This rod joins the pump's carriage to the piston of a burette that users slide on and off by hand. Origin: carriage's top face; z up; mm.

- Carriage: pocket 10 square, corners of radius 3, 6.5 deep. An M5 screw comes up through its floor and ends at z 2.
- Piston: foot 9 across, 3 thick, underside at z 67.5; above it a neck 5 across and 3 long, then a 12 shank. The foot arrives sideways, square to the pocket's front, and may stand up to 1.5 high.
- The rod must push and pull the piston: 100 N in use, 200 N if the drive stalls.
- Wiper: made for a 14 rod. Its lip reaches z 65 with the rod at zero, and the rod travels from 2 below to 50.5 above.
- Drips of dilute acid and alkali.
- Yearly quantity: 1,500.

To push, pull and still let the burette slide off, the rod ends in a T-slot open at both sides. It is turned from aluminium 6061-T6, then the slot and spigot are milled and the surface anodised 10 µm. How well that stands alkaline drips is to be tested.

- The slot is 10 mm wide and 3.5 mm high for the 9 × 3 mm foot. Its lips are 2 mm thick, which leaves 0.5 mm of play on either side in the piston's 3 mm neck.
- The roof rises by 15 degrees toward both mouths, and so draws down a piston that stands high.
- Pulling with 200 N, each lip takes 100 N: 100 × 2 / (4 × 2² / 6) = 75 MPa, counting only its level middle.
- The slot's floor is at z 67.5. At the lowest position the wiper's lip reaches z 67, so it always runs on plain rod.
- A square spigot, 9.96 mm across, keeps the slot in line with the burette's path.

The model, in CadQuery:

```python
"""Push rod."""

import cadquery as cq

LOW = (True, True, False)
SIDES = (-1, 1)
FRAME_T = 2.5
FRAME_Z = (51.5, 135.5)
UNDERRUN = 2
CARRIAGE_Z = FRAME_Z[0] + FRAME_T + UNDERRUN
CARRIAGE_T = 20
SPIGOT_W, SPIGOT_R, SPIGOT_L = 10, 3, 6  # square, so that the T-slot lies along the burette's path
CARRIAGE_TOP, PUSH_D, PUSH_TOP = CARRIAGE_Z + CARRIAGE_T, 14, 149
FOOT_D, FOOT_T, FOOT_Z, NECK_D = 9, 3, 143.5, 5

PUSH_L, PUSH_THREAD, T_PLAY = PUSH_TOP - CARRIAGE_TOP, 10, 0.5
PUSH_SPIGOT = SPIGOT_W - 0.04, SPIGOT_W - 0.04, SPIGOT_R + 0.2
T_FLOOR, T_NECK, T_WIDE, T_HIGH = FOOT_Z - CARRIAGE_TOP, NECK_D + 1, FOOT_D + 1, FOOT_T + T_PLAY
T_RAMP = 15  # the roof rises toward both mouths, and draws down a piston that stands high

rod = cq.Workplane("XY").circle(PUSH_D / 2).extrude(PUSH_L).faces(">Z").edges().chamfer(0.4)

width, depth, radius = PUSH_SPIGOT
spigot = cq.Workplane("XY").rect(width, depth).extrude(-SPIGOT_L).edges("|Z").fillet(radius)
rod = rod.union(spigot)

for d, deep in ((5, PUSH_THREAD), (4.2, PUSH_THREAD + 2)):
    rod = rod.cut(cq.Workplane("XY", origin=(0, 0, -SPIGOT_L)).circle(d / 2).extrude(deep))

# T-slot for the piston's foot
slot = cq.Workplane("XY", origin=(0, 0, T_FLOOR))
rod = rod.cut(slot.box(T_WIDE, 20, T_HIGH, centered=LOW))
rod = rod.cut(slot.box(T_NECK, 20, 10, centered=LOW))

for s in SIDES:
    ramp = (
        cq.Workplane("XY")
        .rect(T_WIDE, 12)
        .extrude(-1.5)
        .rotate((0, 0, 0), (1, 0, 0), s * T_RAMP)
        .translate((0, 2 * s, T_FLOOR + T_HIGH))
    )
    rod = rod.cut(ramp)

result = rod
```
